The upper bearing of a robot's neck sits flush in a horizontal plate and could be pulled out upward. Something has to keep it in. All sizes are about the bearing's axis and from the plate's upper face.

- Bearing: 37 mm outside, 25 mm bore. Only its outer ring may be touched.
- A rotating collar of 28.5 mm passes up through the middle. At 5 mm height it widens to a turning flange of 48 mm.
- Four M4 button-head screws come down on a 55 mm circle, with heads 7.6 mm across and 2.2 mm high. They also hold the bearing's housing below.
- The nearest other screw heads on the plate begin 36 mm from the axis.
- If the robot is lifted by its head, the bearing pulls up with 200 N.
- Indoor air. Yearly need: 300.

A flat ring under the four existing screws is enough. The bore is 33 mm, which leaves a 2 mm land on the bearing's outer ring and 2.25 mm of air to the rotating collar. The outside is 67 mm, so the screw heads rest fully on metal and the neighbouring heads stay clear.

Height is short. With 2 mm sheet the screw heads end at 4.2 mm, 0.8 mm below the turning flange.

Lifting puts 50 N on each screw, about 10 mm outside the land. That makes 500 N mm on a quarter of the ring, roughly 35 mm wide at mid-radius, and about 21 MPa. Soft DC01 is ample.

The part is laser-cut with its four 4.5 mm holes and zinc plated. It needs no machining, because sheet is flat enough over this span.

The model, in build123d:

```python
"""Retainer."""

import functools
import math
from build123d import *

CLEAR = {3: 3.4, 3.5: 4, 4: 4.5, 5: 5.5}  # clearance holes
SHEET = 2  # thickness of the sheet
PLATE_T = 6
PAN_PCD = 55


def sin(a):
    return math.sin(math.radians(a))


def cos(a):
    return math.cos(math.radians(a))


def tan(a):
    return math.tan(math.radians(a))


def outline(corners, at=Plane.XY):
    """A closed wire through corners (u, v) or (u, v, radius)."""
    turns = []
    for before, corner, after in zip([corners[-1], *corners], corners, [*corners[1:], corners[0]]):
        p = Vector(corner[:2])
        a, b = (Vector(before[:2]) - p).normalized(), (Vector(after[:2]) - p).normalized()
        r, half = corner[2] if len(corner) > 2 else 0, a.get_angle(b) / 2
        turns.append((p + a * (r / tan(half)), p + (a + b).normalized() * (r / sin(half) - r), p + b * (r / tan(half))) if r else (p,))
    edges = []
    for turn, following in zip(turns, [*turns[1:], turns[0]]):
        if len(turn) == 3:
            edges.append(Edge.make_three_point_arc(*map(at.from_local_coords, turn)))
        if (following[0] - turn[-1]).length > 1e-6:
            edges.append(Edge.make_line(at.from_local_coords(turn[-1]), at.from_local_coords(following[0])))
    return Wire(edges)


def grown(corners, by):
    """The same corners with every side moved outward."""
    area = sum(a[0] * b[1] - b[0] * a[1] for a, b in zip(corners, [*corners[1:], corners[0]]))
    hand, out = math.copysign(1, area), []
    for before, corner, after in zip([corners[-1], *corners], corners, [*corners[1:], corners[0]]):
        p = Vector(corner[:2])
        a, b = (p - Vector(before[:2])).normalized(), (Vector(after[:2]) - p).normalized()
        q = p + (a + b).cross(Vector(0, 0, hand)) * (by / (1 + a.dot(b)))
        convex = math.copysign(1, a.cross(b).Z * hand)
        out.append((q.X, q.Y, *(max(r + convex * by, 0.5) for r in corner[2:])))
    return out


def prism(corners, at, z0, z1, draft=0, true_at=None):
    """The outline from z0 to z1 along the plane's normal, widening that way by the draft from its size at true_at."""
    true_at = z0 if true_at is None else true_at
    if not draft:
        return Solid.extrude(Face(outline(corners, at.offset(z0))), at.z_dir * (z1 - z0))
    return Solid.make_loft([outline(grown(corners, (z - true_at) * tan(draft)), at.offset(z)) for z in (z0, z1)], ruled=True)


def rod(d, start, end, d_end=None):
    start, end = Vector(start), Vector(end)
    at = Plane(start, z_dir=end - start)
    return Solid.make_cone(d / 2, d_end / 2, (end - start).length, at) if d_end else Solid.make_cylinder(d / 2, (end - start).length, at)


def polar(r, angle):
    return r * cos(angle), r * sin(angle)


def circle_of(d, count, start=0):
    return [polar(d / 2, start + 360 * k / count) for k in range(count)]


def sheet_piece(blanks, holes=(), windows=()):
    """Sheet metal from its flats and bent strips; holes: (plane, diameter, centres); windows: (plane, corners)."""
    cutters = [prism(corners, plane, -3, 7) for plane, corners in windows]
    with BuildPart() as piece:
        add(blanks)
        for plane, d, centres in holes:
            with Locations(*(plane.location * Pos(c) for c in centres)):
                Hole(d / 2, PLATE_T + 0.5)
        if cutters:
            add(cutters, mode=Mode.SUBTRACT)
    return piece.part


PAN_SPOTS = circle_of(PAN_PCD, 4, 15)


@functools.cache
def make_retainer():
    return sheet_piece(rod(67, (0, 0, 0), (0, 0, SHEET)), [(Plane.XY, 33, [(0, 0)]), (Plane.XY, CLEAR[4], PAN_SPOTS)])


result = make_retainer()
```
